When a fitter tightens the nut of a plastic tube fitting, this ring must tell gloved hands that the joint is tight, by a click of about 3 N at the nut's 19 mm radius, and must later stop the nut. It lies on the body's flat shoulder, the datum, which is 32 mm across and surrounds a 28 mm thread with two opposed notches, 0.7 mm deep, 2.9 mm wide and 3 mm high; the nut comes down 2 mm per clockwise turn with 12 tabs, 2.6 mm wide, 1.3 mm high and reaching out to 16.65 mm radius, which must first click at 4.7 mm above the datum, stop at 3.6 mm, and be free to unscrew. Acid fumes reach the ring but no liquid does, it must stay within the nut's 38 mm diameter, and 20,000 are needed a year.

The click needs a springy plastic that survives acid fumes. ETFE does, and is stiffer than PFA; it is injection moulded, with small slides under the blades.

Two blades, 1.4 mm thick and 9.1 mm long up to their heads, each carry a nub. The nubs reach 0.65 mm into the tabs' path from outside. Because they are flicked outward, the push does not grow as the nut descends, and every click is equally strong. The nubs top out at 4.7 mm and the two raised stops at 3.6 mm, which leaves 1.1 mm, or 0.55 turn, for retightening.

Tightening tabs meet a steep 75° face; unscrewing tabs meet a 40° heel and slide over it.

Two keys ramp over the thread and snap 0.5 mm deep into the notches, where they also stop the ring turning. They are 2.5 mm wide, so the ring can kick back by 0.4 mm as a tab leaves, and the blades snap in freely.

CAD program (FreeCAD, mm):

```python
"""Large ring."""

import FreeCAD as App
import Part
from FreeCAD import Vector
from math import asin, degrees, radians, tan

EDGE = 0.4
TAB_L = 2.2
TAB_OFF = 0.45
RING_T, STOP_T, RING_PLAY, WEB_T = 3, 3.6, 0.2, 0.8
BLADE_T, BLADE_RISE, HEAD_L, HEAD_OUT, TOE_GAP = 1.4, 0.5, 3.4, 1, 1.5
NUB_W, NUB_L, NUB_RAMP = 2.5, 1.25, 75  # degrees from the tabs' path; the flatter heel lets the nut unscrew
KEY_W, KEY_CATCH, KEY_H, KEY_LEAD_IN, KEY_PLAY = 2.5, 0.5, 2.8, 1.2, 0.2
KEY_AT = 90  # degrees round the thread to the body's notches; the ring itself sits turned by ring_turn
thread = 28  # maker's own stub trapezoidal thread, self-locking; drawn plain
ring_d, ring_turn, window, rise, flick, heel = 33, 110, 14, 1.1, 0.65, 40

rim_r, bore_r, key_r = ring_d / 2, thread / 2 + RING_PLAY, thread / 2 - KEY_CATCH
root, toe, top = window / 2, TOE_GAP - window / 2, RING_T + BLADE_RISE
nub_r = thread / 2 + TAB_OFF + TAB_L - flick + NUB_L / 2
head = [(toe + HEAD_L, top), (toe, top), (toe, top - BLADE_T), (toe + HEAD_L, top - BLADE_T)]
blade = [(root, RING_T), *head, (root, RING_T - BLADE_T)]


def prism(outline, y, length):
    """Solid with an outline in x and z, running along +y from y."""
    points = [Vector(x, y, z) for x, z in outline]
    return Part.Face(Part.makePolygon(points + points[:1])).extrude(Vector(0, length, 0))


def pair(shape, angle=0):
    """Two copies, opposite each other about the z axis."""
    return [shape.rotated(Vector(), Vector(0, 0, 1), a) for a in (angle, angle + 180)]


def cylinder(radius):
    return Part.makeCylinder(radius, ring_d, Vector(0, 0, -ring_d / 2))


# Base, with two raised stops for the nut's tabs and a window under each blade
part = Part.makeBox(2 * ring_d, 2 * ring_d, STOP_T, Vector(-ring_d, -ring_d, 0))
part = part.cut(pair(Part.makeBox(ring_d, ring_d, STOP_T, Vector(0, 0, RING_T))))
part = part.cut(Part.makeBox(window, 2 * ring_d, STOP_T, Vector(-window / 2, -ring_d, WEB_T)))

# Two slanting blades, then their heads, which stand out sideways
part = part.fuse(pair(prism(blade, 0, ring_d))).removeSplitter()
part = part.common(cylinder(rim_r))
leaf = prism(head, 0, ring_d).common(cylinder(rim_r + HEAD_OUT))
part = part.fuse(pair(leaf)).removeSplitter()

# Every tab flicks a nub outward equally far, so the first click is as strong as the last.
# As the tab leaves, the ring kicks back through the play of its keys, and the blades snap in freely
inner, outer = nub_r - NUB_L / 2, nub_r + NUB_L / 2
points = [
    Vector(outer, -NUB_W / 2, top),
    Vector(outer, NUB_W / 2, top),
    Vector(inner, NUB_W / 2 - NUB_L / tan(radians(NUB_RAMP)), top),
    Vector(inner, -NUB_W / 2 + NUB_L / tan(radians(heel)), top),
]
nub = Part.Face(Part.makePolygon(points + points[:1])).extrude(Vector(0, 0, STOP_T + rise - top))
outer_edge = [e for e in nub.Edges
              if e.CenterOfMass.z > STOP_T + rise - 0.001 and e.CenterOfMass.x > outer - 0.001]
nub = nub.makeChamfer(EDGE, outer_edge)
part = part.fuse(pair(nub, 90 - degrees(asin((toe + HEAD_L / 2) / nub_r)))).removeSplitter()

# Bore with two keys that ramp over the thread and snap behind it
key = prism([(bore_r + KEY_PLAY, 0), (bore_r + KEY_PLAY, KEY_H), (key_r, KEY_H), (key_r, KEY_LEAD_IN)],
            -KEY_W / 2, KEY_W)
bore = cylinder(bore_r).cut(pair(key, KEY_AT - ring_turn))
part = part.cut(bore)

result = part
Part.show(result)
```
